A crawling robot of 1.06 kg drags its flat body over hard floors and 3 mm carpet, and rests on five of these, one under each arm, so ten are needed a year. Measured along the arm's line from the body's centre, the base plate's underside lies 10 mm above the floor and offers two M4 bolts 73 mm out, 7 mm to either side, whose heads (8 mm across, 3.1 mm high) sit underneath and must stay clear of the carpet, and two 3 mm pins at 71 and 92 mm that stand 1.5 mm down from the plate. One of them may briefly carry the whole weight, and drag should be as low as a dry contact allows.

Low dry friction and easy cutting point to acetal, which slides at about 0.2 on most floors. It is milled from plate with the sole up, so that the sole and the ear are cut in one setting.

The sliding part is a puck 25 mm across and 10 mm high. A 3 mm round at the sole's edge lets it ride onto carpet pile. The flat that remains is 19 mm across, and 10.4 N on it gives only 0.04 MPa.

The bolts cannot pass through the sole, so a 3 mm ear reaches inward to them. Their heads then end 10 - 3 - 3.1 = 3.9 mm above the floor, just clear of the pile. A thicker ear would lower them into it.

Both pins enter plain round holes of 3.2 mm, since milling holds their spacing. The outer hole runs right through the puck.

The part in FreeCAD (millimetres):

```python
"""Glide. Built sole up, as it is milled.

The origin is the puck's centre, 89 mm out from the body's centre, on the face that meets the base plate; x points outward.
"""

import FreeCAD as App
import Part
from FreeCAD import Vector

M4_CLEAR = 4.5
ROOT_DOWEL = (3, 6)
DOWEL_PLAY = 0.2
FRAME_Z = 10
BOLT_R, BOLT_PITCH = 73, 14
ROOT_DOWELS_R = (71, 92)
GLIDE_R, GLIDE_D, GLIDE_ROUND = 89, 25, 3
GLIDE_FLANGE_T, GLIDE_EAR_R = 3, 5.5
BOLTS_Y = (-BOLT_PITCH / 2, BOLT_PITCH / 2)

ears_x = BOLT_R - GLIDE_R
puck = Part.makeCylinder(GLIDE_D / 2, FRAME_Z)
rim = [e for e in puck.Edges if e.CenterOfMass.z > FRAME_Z - 0.01]
puck = puck.makeFillet(GLIDE_ROUND, rim)

flange_l = GLIDE_EAR_R - ears_x
flange = Part.makeBox(flange_l, GLIDE_D, GLIDE_FLANGE_T, Vector(-flange_l, -GLIDE_D / 2, 0))
corners = [
    e for e in flange.Edges
    if e.CenterOfMass.x < -flange_l + 0.01 and e.BoundBox.ZLength > GLIDE_FLANGE_T / 2
]
flange = flange.makeFillet(GLIDE_EAR_R, corners)

glide = puck.fuse(flange).removeSplitter()

holes = [
    Part.makeCylinder(M4_CLEAR / 2, FRAME_Z + 2, Vector(ears_x, y, -1))
    for y in BOLTS_Y
]
holes += [
    Part.makeCylinder((ROOT_DOWEL[0] + DOWEL_PLAY) / 2, FRAME_Z + 2, Vector(r - GLIDE_R, 0, -1))
    for r in ROOT_DOWELS_R
]
result = glide.cut(holes)
Part.show(result)
```
